Inside the camera pod a small motor walks round a gear that normally stands still, and so swivels the camera. If something knocks the camera, that gear must slip at about 0.6 N m, before the motor's own gears suffer at 1.1. 150 a year.

Positions are along the swivel axis from the pod's middle. The motor's pinion has 14 teeth of module 0.5, lies from 13.9 to 17.9, and its axis is 19.5 mm away. A fixed bronze hub has a 9.94 mm spigot and a flange 26 across, from 15.7 to 16.7. From the other side a disc spring, 20 mm outside and 10.2 inside, presses toward the flange with 254 N. Its outer edge touches first, and its inner edge rests on a clip on the hub. A plate ends at 13.5, with a 22 mm hole round the axis that takes the spring and its clip, and a bearing housing starts at 17. Greased, dry gas.

There are only 3.5 mm between plate and bearing housing, too few for a gear and a separate clutch. So the gear is itself the clutch plate, held between flange and spring.

The 19.5 mm centre distance gives 64 teeth. The gear is 2.9 mm thick, from 13.8 to 16.7. A recess 26.6 across and 1 deep takes the flange, and 1.9 mm of web is left for the spring to press on. The 10 mm bore turns on the spigot.

Friction acts at a mean radius of 9.6 mm on the flange. On the other side the spring slips first at its inner edge, 5.1 mm out. With a greased friction of about 0.16, that is 254 x 0.16 x 14.7 = 0.6 N m. The real friction has to be tested.

At that torque a tooth carries 0.6 / 0.016 = 38 N, which is little. I choose hobbed, hardened 42CrMo4 for the wear of the rubbing faces.

The part in CadQuery (millimetres):

```python
"""Swivel gear."""

import math
import cadquery as cq

HEAD_MODULE = 0.5
HEAD_BACKLASH = 0.12
SWIVEL_TEETH = 64
SWIVEL_GEAR_X = (13.8, 16.7)
CLUTCH_D = 26
CLUTCH_T = 1
CLUTCH_SPIGOT = 10


def polar(r, angle):
    return r * math.cos(angle), r * math.sin(angle)


def flank(module, teeth, backlash, steps):
    """(radius, half angle) along a 20 degree involute tooth, from its foot to its tip."""
    pitch, pressure = module * teeth / 2, math.radians(20)
    base, involute = pitch * math.cos(pressure), lambda a: math.tan(a) - a
    low = max(base, pitch - 1.25 * module)
    radii = [low + (pitch + module - low) * (k / steps) ** 1.3 for k in range(steps + 1)]
    return [(r, (math.pi * module - 2 * backlash) / (4 * pitch) + involute(pressure) - involute(math.acos(min(base / r, 1)))) for r in radii]


def spur_outline(module, teeth, backlash, z):
    (root, wide), (mid, half), (tip, narrow) = flank(module, teeth, backlash, 2)
    step = 2 * math.pi / teeth
    outline = cq.Workplane("XY", origin=(0, 0, z)).moveTo(*polar(root, -wide))
    for middle in (k * step for k in range(teeth)):
        outline = (
            outline
            .threePointArc(polar(mid, middle - half), polar(tip, middle - narrow))
            .threePointArc(polar(tip, middle), polar(tip, middle + narrow))
            .threePointArc(polar(mid, middle + half), polar(root, middle + wide))
            .threePointArc(polar(root, middle + step / 2), polar(root, middle + step - wide))
        )
    return outline.close()


# It is the clutch's plate: a disc spring presses it on the hub's flange, which lies in its recess
start, end = SWIVEL_GEAR_X
gear = (
    spur_outline(HEAD_MODULE, SWIVEL_TEETH, HEAD_BACKLASH, start)
    .extrude(end - start)
    .faces(">Z")
    .workplane(origin=(0, 0, end))
    .cboreHole(CLUTCH_SPIGOT, CLUTCH_D + 0.6, CLUTCH_T)
)

result = gear
```
